A doll cradle rocks sideways on two of these, one under each end. Datum: the floor below the middle of the part, with the cradle upright.

- Two posts, 26 mm square, stand on it with their centres 121 mm either side of the middle and their feet 42 mm above the floor. Each foot has two 6 mm bores, 18 deep, set 6 mm either side of the part's centre plane.
- The cradle weighs 2.0 kg; its centre of mass is 128 mm up.
- A push of 4 N, 195 mm above the floor, must hold it at 10 degrees. Let go at 25 degrees, it must return by itself.
- Strength: 240 N from above, shared by the two posts.
- Total width up to 350 mm.
- No sharp edges; used on floors indoors.
- 10,000 a year, both in a cradle alike.

One true arc does the rocking. With a radius of 320 mm, holding 10 degrees takes 2.0 x 9.81 x 192 x sin 10°/195 = 3.4 N; 400 mm would take 4.8 N.

The arc runs out in the level of the seats. A feather edge there would be sharp and break off, so the tips are rounded to 1.2 mm. That leaves 310 mm of width and 28.9 degrees of roll.

The piece is routed from a laminated bamboo board, 26 mm thick to match the posts. A hollow 13 mm deep between the seats saves about 34 g and leaves 29 mm in the middle, where 120 N on each post gives 120 x 121/3644 = 4 MPa.

Long edges are eased 1 mm, but the seats stay square so that the posts sit flush. Two 6 x 30 dowels hold each post. Their holes are 13 mm deep, with 4 mm of wood left below.

The part in CadQuery (millimetres):

```python
"""Runner."""

import math
import cadquery as cq

WIDTH = 268
POST = 26
EASE = 1.5
SMALL_EASE = 1
END_LENGTH = WIDTH - 2 * POST
POST_Y = (WIDTH - POST) / 2
ROCK_R = 320  # one true arc from tip to tip
SEAT_Z, HOLLOW = 42, 13
TIP_R = 1.2  # a blunt tip in place of a feather edge
TIP = math.sqrt(ROCK_R**2 - (ROCK_R - SEAT_Z) ** 2)  # where the arc runs out in the seat
DOWEL_D, DOWEL_L = 6, 30  # two in the foot of each post
GLUE_ROOM = 1  # beyond a dowel's end in its second hole
FOOT_DOWELS, FOOT_BORE = (-6, 6), 18  # across the runner; depth in the post
RUNNER_BORE = DOWEL_L - FOOT_BORE + GLUE_ROOM
BOTH = (-1, 1)


def runner_outline():
    """The rolling arc, a flat seat for each post, and a hollow between the seats."""
    return (
        cq.Workplane("XZ")
        .moveTo(-TIP, SEAT_Z)
        .threePointArc((0, 0), (TIP, SEAT_Z))
        .lineTo(END_LENGTH / 2, SEAT_Z)
        .threePointArc((0, SEAT_Z - HOLLOW), (-END_LENGTH / 2, SEAT_Z))
        .close()
    )


part = runner_outline().extrude(POST / 2, both=True)
part = part.edges("<X or >X").fillet(TIP_R)
part = part.faces("|Y").edges().fillet(SMALL_EASE)

# the seats stay square, flush with the posts
seats = (
    cq.Workplane("XY", origin=(0, 0, SEAT_Z - SMALL_EASE))
    .pushPoints([(s * POST_Y, 0) for s in BOTH])
    .box(POST - 2 * EASE, POST, 2 * SMALL_EASE)
)
part = part.union(seats)

dowel_holes = (
    cq.Workplane("XY", origin=(0, 0, SEAT_Z))
    .pushPoints([(s * POST_Y, y) for s in BOTH for y in FOOT_DOWELS])
    .circle(DOWEL_D / 2)
    .extrude(-RUNNER_BORE)
)
result = part.cut(dowel_holes)
```
